At the tail of a delivery rover, a 2 mm aluminium belly pan stands upright, then bends under by 34 degrees at 340 mm above the ground, with an outer bend radius of 4 mm. This piece covers that bend over the pan's full 548 mm width. It must leave way for two ultrasonic sensors in the upright part, 215 mm each side of the centreline and 400 mm up, and for a charging socket and a key switch in the slope, 80 mm each side and 50 mm from the bend, measured down the slope. All four have 19 mm barrels with nuts behind the pan. The pan has 5.5 mm holes down the slope: at 40 mm, 170 each side, and at 160 mm, 235 each side. The body's edge above is at 418.5 mm in the middle, over 155 mm each side, climbs steeply to 450 at 172 mm each side, and from there rises to about 466 at the corners. Outdoor use; 50 a year.

The pan does the structural work, so the bumper only has to fit it closely and stand knocks and weather. I make it from 2 mm 5052 sheet, the pan's own kind of metal, laser-cut, folded once and powder coated.

The fold is 34 degrees with an inner radius of 4 mm. That equals the pan's outer radius, so the sheets nest instead of riding on the bend.

The upper edge follows the body with about 3 mm of gap: 415.5 mm high in the middle, 463.5 at the corners. Down the slope it reaches 195 mm at both sides, which takes in the lower pair of pan holes, and 140 mm in the middle.

Four 19.5 mm holes let the 19 mm barrels through, and their nuts clamp both sheets. Four 4 mm holes take flush M4 studs, so no screw head shows. The pan's 5.5 mm holes leave these studs room to find their places.

CAD program (CadQuery, mm):

```python
"""Rear bumper."""

import math
import cadquery as cq

PANEL = 0.8
ALLOY = 2  # aluminium of the pan and of this bumper
SEAM = 0.05  # each free edge stands back by this much
SPLIT = 0.5  # the upper edge is moved down and outward by this much from the tail's outline
LIP_GAP = 1.5
STUD_M4 = 4
BELLY_Z = 142
FRAME_X = 273  # half the width of the rover's frame
HULL_X = FRAME_X + PANEL
TAIL_Y = 632.5
BUMPER_TOP = 464
BUMPER_LOW = 341
TONGUE = ((174, 448), (157, 416))  # x, z of the steps in the tail's lower edge
BELLY_REAR = 497
BUMPER_OUTLINE = ((HULL_X, 195), (200, 195), (158, 140))
CHARGE_SOCKET_AT, KEY_SWITCH_AT = (-80, 50), (80, 50)  # x, and distance down the slope
SONAR_HOLE = 19.5
REAR_SONAR = (215, 400)
PAN_TAIL = TAIL_Y - LIP_GAP - ALLOY


def across(*points):
    """A symmetric outline from one half."""
    return [*points, *[(-x, v) for x, v in reversed(points)]]


# The outer face of the pan's slope, from its top edge, with y running down the slope
angle = math.atan2(PAN_TAIL - BELLY_REAR, BUMPER_LOW - BELLY_Z)
down = cq.Vector(0, -math.sin(angle), -math.cos(angle))
out = cq.Vector(0, math.cos(angle), -math.sin(angle))
heel_plane = cq.Plane(
    origin=cq.Vector(0, PAN_TAIL, BUMPER_LOW) + out * ALLOY, xDir=(1, 0, 0), normal=out
)
TRIM_STUDS = [(-235, 160), (235, 160), (-170, 40), (170, 40)]  # flush studs
rear_sonars = [(side * REAR_SONAR[0], REAR_SONAR[1]) for side in (1, -1)]

y = PAN_TAIL + ALLOY
fold_down = (y - heel_plane.origin.y) / down.y  # the fold's place along the slope
fold_z = heel_plane.origin.z + down.z * fold_down
radius = 2 * ALLOY  # inside the bend
setback = radius * math.tan(angle / 2)

top_plane = cq.Workplane("XZ", origin=(0, y, 0))
slope_plane = cq.Workplane(heel_plane)

# The outlines are drawn SEAM too large, except that the bend takes up its setback
top = (
    top_plane
    .polyline(across(
        (HULL_X, fold_z + setback - SEAM),
        (HULL_X, BUMPER_TOP - SPLIT),
        *[(x + SPLIT, z - SPLIT) for x, z in TONGUE],
    ))
    .close()
    .offset2D(-SEAM, "intersection")
    .extrude(-ALLOY)
)
slope = (
    cq.Workplane(heel_plane)
    .polyline(across((HULL_X, fold_down + setback - SEAM), *BUMPER_OUTLINE))
    .close()
    .offset2D(-SEAM, "intersection")
    .extrude(ALLOY)
)
bend = (
    cq.Workplane("XY", origin=(0, y - radius, fold_z + setback))
    .center(0, 0)
    .moveTo(0, radius + ALLOY / 2)
    .rect(2 * (HULL_X - SEAM), ALLOY)
    .revolve(math.degrees(angle), (0, 0, 0), (-1, 0, 0))
)

bumper = (
    top.union(bend).union(slope)
    .copyWorkplane(slope_plane)
    .pushPoints(TRIM_STUDS)
    .circle(STUD_M4 / 2)
    .cutBlind(ALLOY)
    # ultrasonic sensors, charging socket and key switch
    .copyWorkplane(slope_plane)
    .pushPoints([CHARGE_SOCKET_AT, KEY_SWITCH_AT])
    .circle(SONAR_HOLE / 2)
    .cutBlind(ALLOY)
    .copyWorkplane(cq.Workplane("XZ", origin=(0, y, 0)))
    .pushPoints(rear_sonars)
    .circle(SONAR_HOLE / 2)
    .cutBlind(-ALLOY)
)

result = bumper
```
